The tail of our towed sonar body has an upright plastic fin and two flat side fins, all 8 mm thick, whose middle planes cross on one line. That line is your datum. The side fins lie on a steel tail plate. I need a part for each side of the upright fin that clamps the side fin down and holds the upright one square. Bolts are M8, 44 mm from the datum in both directions: two down through the side fin into nuts on the tail plate, and two across through the upright fin. Each pair is 70 mm apart along the hull. Water pushes the upright fin sideways with 200 N, about 250 mm up. Fins get broken and changed on deck. Sea water. 40 a year, and left and right should be the same part.

An angle does both jobs: one leg lies on the side fin, the other stands against the upright fin. It's laser-cut from 5 mm 316 and bent square once. Because both legs have the same holes, one part serves either side when turned round.

The legs' outer faces stand 4 mm from the datum, half a fin's thickness. They reach out to 62 mm, 18 mm past the bolts. The length is 110 mm, which leaves 20 mm beyond each bolt along the hull and spreads the grip on the plastic.

The side push bends the standing legs just above the bend with 200 × 235 mm = 47 Nm, shared by the two cleats. On 110 × 5²/6 = 458 mm³ that's 51 MPa, about a quarter of yield. The inside radius is 6 mm, and the bolt heads sit well clear of it.

The model, in CadQuery:

```python
"""Fin cleat."""

import cadquery as cq

CLEAR = {3: 3.4, 4: 4.5, 5: 5.5, 6: 6.6, 8: 9, 10: 11, 16: 17.5}
FIN_THICK = 8
FIN_BOLT_YS = (1715, 1785)
FIN_BOLT_OFFSET = 44
CLEAT_THICK, CLEAT_LEG, CLEAT_BEND, CLEAT_LENGTH = 5, 62, 6, 110


def bore_down(plane, origin, places, d, depth):
    """Holes that go down from each place."""
    return cq.Workplane(plane, origin=origin).pushPoints(places).circle(d / 2).extrude(-depth)


FIN_BOLT_MIDDLE = sum(FIN_BOLT_YS) / 2
CLEAT_BACK = FIN_THICK / 2
CLEAT_FACE, CLEAT_YS = CLEAT_BACK + CLEAT_THICK, [y - FIN_BOLT_MIDDLE for y in FIN_BOLT_YS]
BEND_END = CLEAT_FACE + CLEAT_BEND

cleat = (
    cq.Workplane("XZ")
    .moveTo(CLEAT_LEG, CLEAT_BACK)
    .lineTo(BEND_END, CLEAT_BACK)
    .tangentArcPoint((CLEAT_BACK, BEND_END), relative=False)
    .lineTo(CLEAT_BACK, CLEAT_LEG)
    .lineTo(CLEAT_FACE, CLEAT_LEG)
    .lineTo(CLEAT_FACE, BEND_END)
    .tangentArcPoint((BEND_END, CLEAT_FACE), relative=False)
    .lineTo(CLEAT_LEG, CLEAT_FACE)
    .close()
    .extrude(CLEAT_LENGTH / 2, both=True)
)

result = (
    cleat
    .cut(bore_down("XY", (0, 0, CLEAT_FACE), [(FIN_BOLT_OFFSET, y) for y in CLEAT_YS], CLEAR[8], CLEAT_THICK))
    .cut(bore_down("YZ", (CLEAT_FACE, 0, 0), [(y, FIN_BOLT_OFFSET) for y in CLEAT_YS], CLEAR[8], CLEAT_THICK))
)
```
